One bracket is to serve the shoulders, elbows and knees of a small humanoid: six per robot, 3,000 a year.

It spans a servo and turns with its horns. From the servo's axis as datum, the two horn faces are 50 mm apart. Each horn is 19 mm across with four M2 threads on a 14 mm circle, in line with the limb and square to it, and a centre screw in an 8 mm pocket. Only one horn drives; the other idles, and has end play: it can be pushed in by 0.5 mm to let the bracket pass, and its four screws then draw it out to the ear. Stall torque is 2.94 N m, and students will reach it.

The next member bolts on square to the limb, 24.5 mm from the axis, with four M2 screws on a 14 mm circle at 45°. A lead whose plug is 9 mm across corners is threaded through the middle of that joint. Between, the servo's near end swings within 14.3 mm of the axis, with a flat lead beside it.

Only one horn drives, so the whole 2.94 N m enters by one ear and twists the web on its way to the four screws. The web is narrowest where the lips end, at 16 mm. In 2.5 mm aluminium 5052 the shear there is 2,940 / (0.30 × 16 × 2.5²) = 98 MPa, which counts as 170 MPa in tension (× √3), 12% under the 193 MPa yield, to be proved by a stall test. The 0.30 is the handbook's factor for a strip 6.4 times as wide as it is thick. In 2 mm sheet the neck would be 18 mm wide and its factor 0.31: it would see 2,940 / (0.31 × 18 × 2²) = 132 MPa, which counts as 228 MPa, and the yoke would begin to yield at stall. A wider web would not do instead: in 2 mm sheet with WEB_W at 30 mm, the lips come within 0.9 mm of the case when the joint is bent by its full 117°, and the flat lead that lies there is 1.2 mm thick. The stress goes with 1/t², so 1.5 mm with a neck of 18 mm would see about 400 MPa.

The yoke is a laser-cut U, 50 mm inside and 55 mm outside. The ears are 22 mm wide, with an 8 mm bore that leaves the horn's centre screw in reach. The web's inside is 22 mm from the axis, 7.7 mm clear of the swinging case. A 9.5 mm bore passes the plug.

Lips along both edges stiffen the web. They are 4.8 mm long, so that the 2.5 mm sheet can still be formed, and bent by only 45°, so they lean out and leave room for the lead: at the full bend of 117° they stay 1.9 mm from the case. The web widens from the lips to the ears without a relief slot, which would weaken the twisted section.

The model, in build123d:

```python
"""Yoke. Shoulder, elbow and knee: its ears take both horns of a servo.
The web's outside lies on z = 0; the servo's axis runs along x at z = 24.5."""

from math import cos, radians, sin, sqrt, tan
from build123d import *

STOUT = 2.5  # 2 would yield at the lips' ends under a servo's stall torque
SHEET = 1.5
M2_CLEAR = 2.4
SERVO_H = 38
SCREW_R = 7  # four M2 on this radius, on every horn and on both faces of the case
HORN_FACE = 6
ROUND_HOLES = [(SCREW_R, 0), (0, SCREW_R), (-SCREW_R, 0), (0, -SCREW_R)]
SQUARE_HOLES = [(i * SCREW_R / sqrt(2), j * SCREW_R / sqrt(2)) for i in (-1, 1) for j in (-1, 1)]
FORK_W = SERVO_H + 2 * (HORN_FACE + STOUT)  # outside of a bracket that spans both horns
EAR_W, EAR_END, EAR_BORE = 22, 10, 8
WEB_W, LIP_RELIEF = 26, 3
YOKE_LIP = (45, 4.8)  # angle and length; it leans out, and leaves room for a lead
WEB_BORE, SPARE_HOLES_X = 9.5, 14  # a lead's plug passes the bore
YOKE_REACH = 24.5


def contour(*corners, holes=()):
    """An outline through corners (x, y) or (x, y, radius), less round holes (x, y, diameter)."""
    with BuildSketch() as shape:
        Polygon(*[c[:2] for c in corners], align=None)
        for x, y, radius in (c for c in corners if len(c) == 3):
            fillet(shape.vertices().sort_by_distance((x, y, 0))[0], radius)
        for x, y, d in holes:
            with Locations((x, y)):
                Circle(d / 2, mode=Mode.SUBTRACT)
    return shape.sketch


def both_sides(*corners):
    """The corners of a right half, followed by their mirror images."""
    return [*corners, *[(-c[0], *c[1:]) for c in reversed(corners) if c[0]]]


def tab(x0, x1, length, radius=1, holes=()):
    """A plain flange with rounded tips."""
    return contour((x0, 0), (x1, 0), (x1, length, radius), (x0, length, radius), holes=holes)


def ear(reach, end=EAR_END, holes=()):
    """A round-ended ear with a centre bore and four screw holes, reach from its web."""
    with BuildSketch() as shape:
        Rectangle(EAR_W, reach + end - EAR_W / 2, align=(Align.CENTER, Align.MIN))
        with Locations((0, reach + end - EAR_W / 2)):
            Circle(EAR_W / 2)
        with Locations((0, reach)):
            Circle(EAR_BORE / 2, mode=Mode.SUBTRACT)
            with Locations(*ROUND_HOLES):
                Circle(M2_CLEAR / 2, mode=Mode.SUBTRACT)
        for x, y, d in holes:
            with Locations((x, y)):
                Circle(d / 2, mode=Mode.SUBTRACT)
    return shape.sketch


def flange(wall, way, at, span, angle, outline, t=SHEET, reliefs=()):
    """An edge flange on the piece that is being built; returns its plane.
    The sheet lies on the plane wall, from z = 0 to t. The flange's outside corner lies at the distance `at` in the direction
    `way` ("+x", "-x", "+y", "-y"), and runs along the wall's other axis over span. A positive angle folds toward +z.
    outline: x as along that other axis, y from the outside corner. reliefs: the ends of span (0, 1) that get a slot."""
    out, along = (wall.x_dir, wall.y_dir) if way[1] == "x" else (wall.y_dir, wall.x_dir)
    out = out if way[0] == "+" else -out
    up = wall.z_dir if angle > 0 else -wall.z_dir
    corner, turn = wall.origin + out * at + wall.z_dir * t * (angle < 0), radians(abs(angle))
    setback, length = 2 * t * tan(turn / 2), span[1] - span[0]
    section = Plane(corner + along * sum(span) / 2, x_dir=out, z_dir=out.cross(up))
    extrude(section * contour((-setback, 0), (t, 0), (t, t), (-setback, t)), length / 2, both=True, mode=Mode.SUBTRACT)
    for end in reliefs:
        with BuildSketch(Plane(corner + along * (span[end] + (end - 0.5) * t), x_dir=out, z_dir=up), mode=Mode.PRIVATE) as slot:
            SlotCenterToCenter(2 * setback + t, t)
        extrude(slot.sketch, t, mode=Mode.SUBTRACT)
    with BuildSketch(section, mode=Mode.PRIVATE) as bend:
        with Locations((-setback, 2 * t)):
            Circle(2 * t)
            Circle(t, mode=Mode.SUBTRACT)
            Polygon((0, 0), (0, -4 * t), (4 * t * sin(turn), -4 * t * cos(turn)), align=None, mode=Mode.INTERSECT)
    extrude(bend.sketch, length / 2, both=True)
    leg, inside = out * cos(turn) + up * sin(turn), up * cos(turn) - out * sin(turn)
    plane = Plane(corner, x_dir=leg.cross(inside), z_dir=inside)
    with BuildSketch(plane, mode=Mode.PRIVATE) as flat:
        add(outline if plane.x_dir.dot(along) > 0 else outline.mirror(Plane.YZ))
        with Locations((0, setback)):
            Rectangle(400, 10, align=(Align.CENTER, Align.MAX), mode=Mode.SUBTRACT)
    extrude(flat.sketch, t, dir=inside)
    return plane


width = FORK_W
t = STOUT
lip = YOKE_LIP
ear_outline = ear(YOKE_REACH)
holes = [(s * SPARE_HOLES_X, 0) for s in (-1, 1)]

(angle, length), flat, root = lip, width / 2 - 2 * t, WEB_W / 2 - 2 * t
end, corner = flat - LIP_RELIEF, root + 2 * t * tan(radians(angle / 2))
half = [(end, -root), (flat, -EAR_W / 2), (width / 2, -EAR_W / 2), (width / 2, EAR_W / 2), (flat, EAR_W / 2), (end, root)]
with BuildPart() as fork:
    extrude(contour(*both_sides(*half), holes=[(0, 0, WEB_BORE), *[(x, y, M2_CLEAR) for x, y in (*SQUARE_HOLES, *holes)]]), t)
    for way in ("+y", "-y"):
        flange(Plane.XY, way, corner, (-end, end), angle, tab(-end, end, length, 0.5), t)
    for way in ("+x", "-x"):
        flange(Plane.XY, way, width / 2, (-EAR_W / 2, EAR_W / 2), 90, ear_outline, t)

result = fork.part
```
